The deck carries the turning head of a tabletop robot and joins it to the base. Datum: neck axis; y backward; heights from the table.

- Bearings: 6805 (37 mm outside) at 99 to 106 mm, 6804 (32 mm) at 83 to 90 mm. No machining after forming.
- Base: four sockets, 5.8 mm wide, at x ±46, y -19 and 16, floor at 58 mm; screws come from below.
- Neck motor's plate: top face at 76.5 mm, screws at x ±17, y 30. The pinion at y 30 ends at 84.5 mm and mustn't climb off its shaft.
- A 60 mm ring is screwed on at 106 mm, with screws at x ±21.3, y 12.3 and at x 0, y -24.6; the head's floor turns at 115 mm. Hide that gap.
- Home sensor: top of its ears at 82.5 mm, their holes at x -18.4, y -29.7 and x -29.7, y -18.4.
- Body shells: screws along y at x ±57, height 94 mm, clamp the deck between y -33 and -31. Their neck opening is 66 mm wide.
- Load: 50 N down, 13.5 mm behind the axis.
- 20,000 a year.

One ABS moulding holds both bearings, so no joint lies between them. The off-centre 50 N makes a couple of 50 x 13.5 / 16 = 42 N on the bearings, modest enough for plastic seats.

- The upper seat opens upward and the lower one downward, each with a shoulder for the outer ring alone. Nine crush ribs per seat grip by 0.24 mm on the diameter, which takes up moulding tolerance.
- The plate is 104 x 76 x 2.4 mm. Under it a closed frame of ribs, 11 mm deep, runs through the four long posts and the motor's two posts, so loads pass along ribs rather than across a thin plate.
- The posts end in 5.6 mm spigots, 9 mm long, which locate the deck before the screws go in.
- A tube over the pinion ends 0.5 mm above it and keeps it on its shaft.
- A collar of 65 mm rises to 114.3 mm and hides the neck.
- Two ears have slots open downward for the shells' screws.

CAD program (build123d, mm):

```python
"""Deck."""

import math
from build123d import *

WALL = 2.4  # shells, tray and deck
PLATE = 2  # thickness of the ears
RIB, TUBE_WALL = 1.6, 1.4
DRAFT = 0.6
LEAST_DRAFT = 0.52
BOSS, PILOT, CLEAR = 5.5, 2.05, 2.9  # for 2.6 mm thread-forming screws
SMALL_BOSS = 4.8
SMALL_PILOT = 1.75
LEAD = 0.4  # lead-in chamfers
ROOT_R = 0.8
RIB_R = 0.6
SEAT_R = 0.4
HEAD_FLOOR = 115  # height of the flat over the shoulders
NECK_GAP = 1.2
SHOULDER = HEAD_FLOOR - NECK_GAP
SHELL_SCREWS = {"deck": (57, 94), "tray": (82, 31)}  # x each way and height
EAR_Y = 31
EAR_W = 9.6
POST_X, POST_YS = 46, (-19, 16)
POSTS = [(side * POST_X, y) for side in (-1, 1) for y in POST_YS]
POST_JOINT = 58
POST_WELL = 5.6
SPIGOT_D = 5.6
SPIGOT_L = 9
DECK, DECK_W, DECK_L, DECK_RIB, DECK_RIB_H, SEAT_WALL = 106, 104, 76, 30, 11, 2.2
BEARINGS, BEARING_W, BEARING_SPREAD = {"upper": (25, 37), "lower": (20, 32)}, 7, 16  # 6805 and 6804: bore, outside
BEARING_AT = DECK - BEARING_W
LOWER_AT = BEARING_AT - BEARING_SPREAD
SEAT_LIP = 1.5
THRUST_D = 60
THRUST_R = 24.6
THRUST_PLAY = 0.45
NECK_COLLAR = 65
THRUST_SCREWS = [(THRUST_R * math.cos(math.radians(a)), THRUST_R * math.sin(math.radians(a))) for a in (30, 150, 270)]
CRUSH_RIBS, CRUSH_D, CRUSH, SEAT_PLAY = 9, 1.2, 0.24, 0.2  # ribs in each bearing's seat: their number, thickness and grip, and the play between them
MODULE = 0.6
GEAR_TEETH = 80
PINION_TEETH = 20
CENTRES = MODULE * (GEAR_TEETH + PINION_TEETH) / 2
GEAR_AT = LOWER_AT - 4
GEAR_W = 5
FLAG_ARC = 90
MOUNT_AT = GEAR_AT - 3.5
MOUNT_T = 1
MOUNT_SCREWS = [(-17, CENTRES), (17, CENTRES)]
KEEPER_D, KEEPER_GAP = 6.8, 0.5  # tube over the pinion, which keeps it on its shaft
HOME_AT, HOME_R, HOME_SCREWS = GEAR_AT + 3.5, 34, [(-8, 0), (8, 0)]
N20_SHAFT = 3
FOOT = (Align.CENTER, Align.CENTER, Align.MIN)
HANG = (Align.CENTER, Align.CENTER, Align.MAX)


def tan(degrees):
    return math.tan(math.radians(degrees))


HOME = Rot(0, 0, -FLAG_ARC / 2) * Pos(0, -HOME_R)


def level(edges, z):
    """Those of the edges that lie at that height."""
    return edges.filter_by(lambda edge: all(abs((edge @ t).Z - z) < 0.01 for t in (0, 0.5, 1)))


def upright(edges):
    """Those that run along the pull."""
    return edges.filter_by(lambda edge: abs((edge @ 1 - edge @ 0).Z) > 0.8 * edge.length)


def eased(feature, root, tip, foot=0, nose=0):
    """The feature with a fillet round its foot, where it stands on a flat face, and with the edges of its tip rounded."""
    with BuildPart() as part:
        add(feature)
        if nose:
            fillet(level(part.edges(), tip), nose)
        if foot:
            with Locations((0, 0, root)):
                ground = Cylinder(200, 1, align=HANG if tip > root else FOOT)
            fillet(level(part.edges(), root).sort_by(SortBy.LENGTH)[:-1], foot)
            add(ground, mode=Mode.SUBTRACT)
    return part.part


def posts(places, d, root, tip, mode=Mode.ADD, draft=DRAFT, foot=0, nose=0, seam=20):
    radii = (d / 2 + abs(tip - root) * tan(draft), d / 2)
    with BuildPart(mode=Mode.PRIVATE) as post:
        with Locations((0, 0, (root + tip) / 2)):
            Cone(*(radii if tip > root else radii[::-1]), abs(tip - root), rotation=(0, 0, seam))
    with Locations(*places):
        add(eased(post.part, root, tip, foot, nose), mode=mode)


def pilots(places, mouth, floor, d=PILOT, mode=Mode.SUBTRACT):
    """Cored holes for thread-forming screws, with their lead-in."""
    posts(places, d - abs(floor - mouth) * tan(0.5), mouth, floor, mode, LEAST_DRAFT)
    posts(places, d - LEAD, mouth, mouth + math.copysign(2 * LEAD, floor - mouth), mode, 45)


def drafted(outline, root, tip, mode=Mode.ADD, draft=DRAFT, foot=0, nose=0):
    """The outline, as it is at the root, drawn to the tip."""
    with BuildPart() as prism:
        extrude(outline, amount=abs(tip - root), taper=draft)
    add(eased(Pos(0, 0, root) * (prism.part if tip > root else prism.part.mirror(Plane.XY)), root, tip, foot, nose), mode=mode)


def blocks(spans, root, tip, mode=Mode.ADD, r=0, foot=0, nose=0):
    """Ribs, walls and pockets, each (x0, x1, y0, y1)."""
    grown = abs(tip - root) * tan(DRAFT)
    for x0, x1, y0, y1 in spans:
        with BuildSketch() as outline:
            with Locations(((x0 + x1) / 2, (y0 + y1) / 2)):
                Rectangle(abs(x1 - x0) + 2 * grown, abs(y1 - y0) + 2 * grown)
            if r:
                fillet(outline.vertices(), r + grown)
        drafted(outline.sketch, root, tip, mode, foot=foot, nose=nose)


def around(x, y, w, h):
    return x - w / 2, x + w / 2, y - h / 2, y + h / 2


def both_sides(spans):
    return [(side * x0, side * x1, y0, y1) for side in (-1, 1) for x0, x1, y0, y1 in spans]


def spots(frames, places):
    """Where those places of each frame lie in plan."""
    return [tuple((frame * Pos(x, y)).position)[:2] for frame in frames for x, y in places]


def turned(profile, mode=Mode.ADD):
    """A profile of (radius, z), revolved."""
    with BuildSketch(Plane.XZ) as section:
        with BuildLine():
            Polyline(*profile, close=True)
        make_face()
    revolve(section.sketch, axis=Axis.Z, mode=mode)


def crush_ribs(r, root, tip):
    """Round ribs whose middles lie on that radius, each pointed at its tip as a lead-in."""
    point = tip + math.copysign(CRUSH_D, root - tip)
    with BuildPart(mode=Mode.PRIVATE) as rib:
        turned([(0, root), (CRUSH_D / 2, root), (CRUSH_D / 2, point), (CRUSH_D / 5, tip), (0, tip)])
    with PolarLocations(r, CRUSH_RIBS):
        add(rib.part)


PINION_FOOT = GEAR_AT - 0.5 - MOUNT_AT


def ear_slots(x, height, way):
    """U slots that the shells' screws lie in, open up (1) or down (-1)."""
    with BuildSketch(Plane.XZ.offset(EAR_Y - 2)) as slots:
        for side in (-1, 1):
            with Locations((side * x, height)):
                Circle(CLEAR / 2)
                Polygon((-CLEAR / 2, 0), (CLEAR / 2, 0), (CLEAR / 2 + 0.3, way * 8), (-CLEAR / 2 - 0.3, way * 8), align=None)
    extrude(slots.sketch, amount=PLATE + 4, dir=(0, -1, 0), mode=Mode.SUBTRACT)


def ears(x, height, root, tip, inner=None, foot=0):
    """Lugs that the shells' screws clamp between boss and tube."""
    thin = abs(tip - height) * tan(DRAFT) + 0.02
    blocks(both_sides([((inner or x) - EAR_W / 2, x + EAR_W / 2, -EAR_Y - PLATE + thin, -EAR_Y - thin)]), root, tip, foot=foot)


DECK_POST_STEP = POST_JOINT + SPIGOT_L


def webs(places, start, root, tip):
    """Radial ribs from that radius to the posts on those places."""
    with BuildPart(mode=Mode.PRIVATE) as web:
        blocks([(start, math.hypot(*places[0]) - SMALL_BOSS / 2 + LEAD, -TUBE_WALL / 2, TUBE_WALL / 2)], root, tip)
    add([Rot(0, 0, math.degrees(math.atan2(y, x))) * web.part for x, y in places])


under, inner, top = DECK - WALL, THRUST_D / 2 + THRUST_PLAY, SHOULDER + 0.5
ear_x, ear_z = SHELL_SCREWS["deck"]
rib, home_screws, step = DECK_RIB, spots([HOME], HOME_SCREWS), LOWER_AT + BEARING_W
(upper, lower), play, taper = (outside / 2 for _, outside in BEARINGS.values()), SEAT_PLAY / 2, BEARING_W * tan(DRAFT)
keeper = MOUNT_AT + PINION_FOOT + GEAR_W + 1 + KEEPER_GAP
with BuildPart() as collar:  # hides the neck
    turned([(inner, DECK), (NECK_COLLAR / 2, DECK), (NECK_COLLAR / 2 - 0.1, top), (inner + 0.1 + LEAD, top), (inner + 0.1, top - LEAD)])
with BuildPart() as frame:
    blocks([around(0, 0, 2 * POST_X + RIB, 2 * rib + RIB)], under, under - DECK_RIB_H, r=2 * RIB)
    blocks([around(0, 0, 2 * POST_X - RIB, 2 * rib - RIB)], under - DECK_RIB_H, under, Mode.SUBTRACT, r=RIB)
    blocks([around(0, 0, 2 * POST_X, RIB)], under, under - DECK_RIB_H)
    fillet(upright(frame.edges(Select.NEW)), ROOT_R)
    turned([(0, LOWER_AT), (lower + SEAT_WALL, LOWER_AT), (lower + SEAT_WALL + 0.1, step + PLATE), (upper + SEAT_WALL - 0.1, BEARING_AT - 1), (upper + SEAT_WALL, under), (0, under)])  # hub
    fillet(upright(frame.edges(Select.NEW)), ROOT_R)
    for places, d, tip in ((POSTS, POST_WELL + 2 * RIB, DECK_POST_STEP), (MOUNT_SCREWS, BOSS, MOUNT_AT + MOUNT_T), (home_screws, SMALL_BOSS, HOME_AT), ([(0, CENTRES)], KEEPER_D, keeper)):
        posts(places, d, under, tip, seam=50)
        fillet(upright(frame.edges(Select.NEW)), ROOT_R)
    webs(MOUNT_SCREWS, lower + 1, under, keeper + 1)
    fillet(upright(frame.edges(Select.NEW)), ROOT_R)
with BuildPart() as deck:
    with BuildSketch(Plane.XY.offset(DECK)):
        RectangleRounded(DECK_W, DECK_L, 6)
        with Locations((0, -EAR_Y + 4)):
            RectangleRounded(2 * ear_x + EAR_W + 1.3, 14, 0.5)
    extrude(amount=-WALL)
    add([eased(collar.part, DECK, top, ROOT_R), eased(frame.part, under, POST_JOINT, RIB_R)])
    webs(THRUST_SCREWS, upper + 1, under, BEARING_AT - 0.5)
    posts(POSTS, SPIGOT_D, DECK_POST_STEP, POST_JOINT, foot=ROOT_R)
    posts(THRUST_SCREWS, BOSS, under, BEARING_AT - 1.5, foot=SEAT_R)
    posts([(0, CENTRES)], N20_SHAFT + 0.8, keeper, under, Mode.SUBTRACT, nose=ROOT_R)
    ears(ear_x, ear_z, under, ear_z - 5, foot=SEAT_R)
    ear_slots(ear_x, ear_z, -1)
    turned([(0, LOWER_AT), (lower + play + LEAD, LOWER_AT), (lower + play + taper, LOWER_AT + LEAD), (lower + play, step), (lower - SEAT_LIP, step), (lower - SEAT_LIP + 0.1, step + RIB),
            (upper - SEAT_LIP - 0.1, BEARING_AT - 3), (upper - SEAT_LIP, BEARING_AT), (upper + play, BEARING_AT), (upper + play + taper, DECK - LEAD), (upper + play + LEAD, DECK), (0, DECK)],
           Mode.SUBTRACT)  # seats of the 6804 and the 6805 bearing
    crush_ribs(upper + (CRUSH_D - CRUSH) / 2, BEARING_AT, DECK - LEAD)
    crush_ribs(lower + (CRUSH_D - CRUSH) / 2, step, LOWER_AT + LEAD)
    posts(POSTS, POST_WELL, DECK, DECK_POST_STEP + PLATE, Mode.SUBTRACT, nose=ROOT_R)
    pilots(POSTS, POST_JOINT, DECK_POST_STEP + 0.6)
    pilots(THRUST_SCREWS, DECK, BEARING_AT - 0.2)
    for places, mouth, pilot in ((MOUNT_SCREWS, MOUNT_AT + MOUNT_T, PILOT), (home_screws, HOME_AT, SMALL_PILOT)):  # these posts are cored from both ends
        pilots(places, mouth, mouth + SPIGOT_L, pilot)
        posts(places, pilot + LEAD, DECK + ROOT_R, mouth + SPIGOT_L + RIB, Mode.SUBTRACT)

result = deck.part
```
